This piece ties the two legs of a barrow frame together at the knees and carries the rear of the tray's floor.

Take the datum on the ground, on the centreline between the legs; x sideways, y forward, z up. The floor rests at z 314 and is held by two M8 screws at x ±147, y -30. Each leg is a 32 mm round tube, upright at x ±206, y 0. Its axis has a corner at z 280, rounded to a 96 mm radius, where it turns back into a handle rising at 29 degrees. Leg and handle lie in an upright plane turned out by 10.5 degrees. Two floor bearers arrive from the front at x ±80, tops at z 314, and end at y -11. Two struts come up at 45 degrees from the legs and meet it near the middle, from below.

It carries about 460 N of the load. Outdoors, wet; 2,000 a year.

The difficulty is at the ends: a straight member has to meet a tube that is bending away in a skewed plane. Stock angle would need awkward notching by hand. I laser cut a flat blank of 3 mm S235, with a notch for the knee in each leg of each end, and fold it to a 38 x 38 angle. The notches follow the tube with a nominal gap of only 0.08 mm at their closest edge, so the piece locates itself in the weld jig and leaves little to fill.

The flange lies under the floor and points back, which puts the 9 mm screw holes at y -30. The web hangs down in front, as a flat face for the bearers and an edge for the struts. With 460 N spread between the legs, bending is 460 × 412 / 8 = 24 Nm, about 21 MPa against a yield of 235, and the sag is about 0.07 mm, so strength and stiffness are ample. It is open everywhere, and galvanises without vents.

The part in OpenSCAD (millimetres):

```openscad
// Rear cross member. A folded angle whose coped corners sit on the knees; its origin lies on the heel, the flange points to -y.

$fn = 96;

TUBE = 32;
BEND_R = 96;
LEG_X = 206;
SPLAY = 10.5;
KNEE_Z = 280;
HANDLE_SLOPE = 29;
FLOOR_Z = 314;
SHEET = 3;
FOLD_R = 3;
CROSS_L = 416;
CROSS_LEG = 38;
CROSS_Y = -11;
COPE_GAP = 0.08;
CROSS_SCREW_X = 147;
CROSS_SCREW_IN = 19;
HOLE = 9;
eps = 0.01;

// centre of the right knee's bend, seen from the heel
centre = [
    LEG_X + BEND_R * sin(SPLAY),
    -BEND_R * cos(SPLAY) - CROSS_Y,
    KNEE_Z - BEND_R * tan(45 - HANDLE_SLOPE / 2) - FLOOR_Z
];
cope_r = TUBE / 2 + COPE_GAP;

// the knee is widest at the inside of the sheet, so that section sets the notch
inside_y = -SHEET - centre.y;
inside_z = -SHEET - centre.z;

// Points of the knee's section, for the angle a around the tube:
// w runs along the axis of the bend, ring is the distance from that axis.
function flange_point(a) =
    let (
        w = cope_r * cos(a),
        ring = BEND_R + cope_r * sin(a),
        u = sqrt(ring * ring - inside_z * inside_z)
    )
    [centre.x + w * cos(SPLAY) - u * sin(SPLAY),
     centre.y + w * sin(SPLAY) + u * cos(SPLAY)];

function web_point(a) =
    let (
        w = cope_r * cos(a),
        ring = BEND_R + cope_r * sin(a),
        u = (inside_y - w * sin(SPLAY)) / cos(SPLAY)
    )
    [centre.x + (w - inside_y * sin(SPLAY)) / cos(SPLAY),
     centre.z + sqrt(ring * ring - u * u)];

// Square with its rounded corner at the origin, reaching to -x and -y.
module heel(size, radius) {
    hull() {
        translate([-radius, -radius]) circle(r = radius);
        translate([-size, -size]) square([size, size - radius]);
        translate([-size, -size]) square([size - radius, size]);
    }
}

module angle_profile() {
    difference() {
        heel(CROSS_LEG, FOLD_R + SHEET);
        translate([-SHEET, -SHEET]) heel(CROSS_LEG, FOLD_R);
    }
}

// What the knee of the right rail takes out of the cross member.
// The outer half of the tube is enough, the rest lies past the sheet.
module cope() {
    angles = [for (i = [0 : $fn / 2]) i * 360 / $fn];

    // flange
    translate([0, 0, -SHEET - eps])
        linear_extrude(SHEET + 2 * eps)
            polygon([for (a = angles) flange_point(a)]);

    // web
    translate([0, eps, 0])
        rotate([90, 0, 0])
            linear_extrude(SHEET + 2 * eps)
                polygon([for (a = angles) web_point(a)]);
}

difference() {
    rotate([90, 0, 90])
        linear_extrude(CROSS_L, center = true)
            angle_profile();

    for (side = [0, 1])
        mirror([side, 0, 0])
            cope();

    for (x = [-CROSS_SCREW_X, CROSS_SCREW_X])
        translate([x, -CROSS_SCREW_IN, -SHEET - 1])
            cylinder(d = HOLE, h = SHEET + 2);
}
```
